Guard round the moving stops at the rear of a small gripper cylinder.
- Datum: a shoulder on the housing, 25 mm wide and 40 mm high; rearward is positive.
- It goes over an arm and end wall with an outline of 23.1 x 38.1 mm and 1 mm chamfers, from 0 to 30.
- The end wall's front edge is at 23.5. Ahead of it the sides are open.
- A block moves inside, between 6.3 and 20, and reaches at most 11 mm to each side of the centre.
- Fingers must be kept out from all four sides. The rear stays open for setting tools.
- On and off by hand from the rear, without tools, and it mustn't creep off under vibration.
- Nothing may stand out past the shoulder.
- Indoor air, 0 to 50 °C, handling in hire use.
- Required: 1,500 yearly.

Only 0.95 mm lies between the arm and the shoulder's outline on each side, so the wall must be thin. Sheet of 0.8 mm, in 5052-H32, leaves 0.15 mm all round for the scatter of the bends.

It is one laser-cut strip, 30 mm long in the finished sleeve, bent at four corners of 2 mm outside radius. Its outside is 25 x 40 mm, level with the shoulder. The strip's ends stop 2.8 mm apart in the middle of one broad side. That gap lets the sleeve spring open, and is too narrow for a finger.

Two V-shaped dents, 0.8 mm deep at the gap's edges, are centred 22.7 mm behind the shoulder. They drop into the open side just ahead of the end wall, and their rear flanks catch its edge. Since the flanks slope, a firm pull by hand lifts them out again. The dents reach in to 10.9 mm from the centre, but begin 0.7 mm behind the block's rearmost place.

The program draws the sleeve as it sits, with square corners. Bent like that, it would hardly press on the end wall, and corners only 1° too open would lift the strip's ends by 0.6 mm, nearly all of the dents' hold of 0.8 - 0.15 = 0.65 mm. So each of the four corners is bent 1.5° past square, through 91.5° and not the model's 90°. The ends then toe in by 0.9 mm before fitting, and each dent presses on the edge with about 5 N. Corners 1° short of that still leave 0.9 - 0.6 = 0.3 mm of toe-in.

The part in CadQuery (millimetres):

```python
"""Cover. A sprung sheet sleeve, drawn as it sits, without the 1.5 degrees that each corner is bent further; x = 0 is its front edge. Its dents press on the edge of the end wall, and so push it against the housing's shoulder."""

import cadquery as cq

HEIGHT, WIDTH, BODY_LENGTH, LENGTH = 40, 25, 45, 75
SHEET, COVER_RADIUS, COVER_GAP = 0.8, 2, 2.8
COVER_LENGTH = LENGTH - BODY_LENGTH
DENT_X, DENT_WIDTH, DENT_TIP, DENT_DEPTH = 67.7, 4, 8.5, 0.8


def dents(y):
    """The two tapering V-dents beside the cover's gap, as a body that stands inward from the plane y."""
    scale_up = DENT_TIP / (DENT_TIP - COVER_GAP / 2)
    x, half, depth = DENT_X - BODY_LENGTH, DENT_WIDTH / 2 * scale_up, DENT_DEPTH * scale_up
    left, right, ridge = (x - half, y, 0), (x + half, y, 0), (x, y + depth, 0)
    top, bottom = (x, y, DENT_TIP), (x, y, -DENT_TIP)
    outlines = [
        (left, top, right, bottom),
        (left, ridge, top),
        (ridge, right, top),
        (ridge, left, bottom),
        (right, ridge, bottom),
    ]
    faces = [
        cq.Face.makeFromWires(cq.Wire.makePolygon([cq.Vector(*p) for p in points], close=True))
        for points in outlines
    ]
    return cq.Workplane(obj=cq.Solid.makeSolid(cq.Shell.makeShell(faces)))


dented = True

inside = (
    cq.Workplane("YZ")
    .rect(WIDTH - 2 * SHEET, HEIGHT - 2 * SHEET)
    .extrude(COVER_LENGTH)
    .edges("|X")
    .fillet(COVER_RADIUS - SHEET)
)
cover = (
    cq.Workplane("YZ")
    .rect(WIDTH, HEIGHT)
    .extrude(COVER_LENGTH)
    .edges("|X")
    .fillet(COVER_RADIUS)
    .cut(inside)
)
if dented:
    cover = cover.union(dents(SHEET - WIDTH / 2)).cut(dents(-WIDTH / 2))

gap = cq.Workplane("YZ").center(-WIDTH / 2, 0).rect(WIDTH, COVER_GAP).extrude(COVER_LENGTH)

result = cover.cut(gap)
```
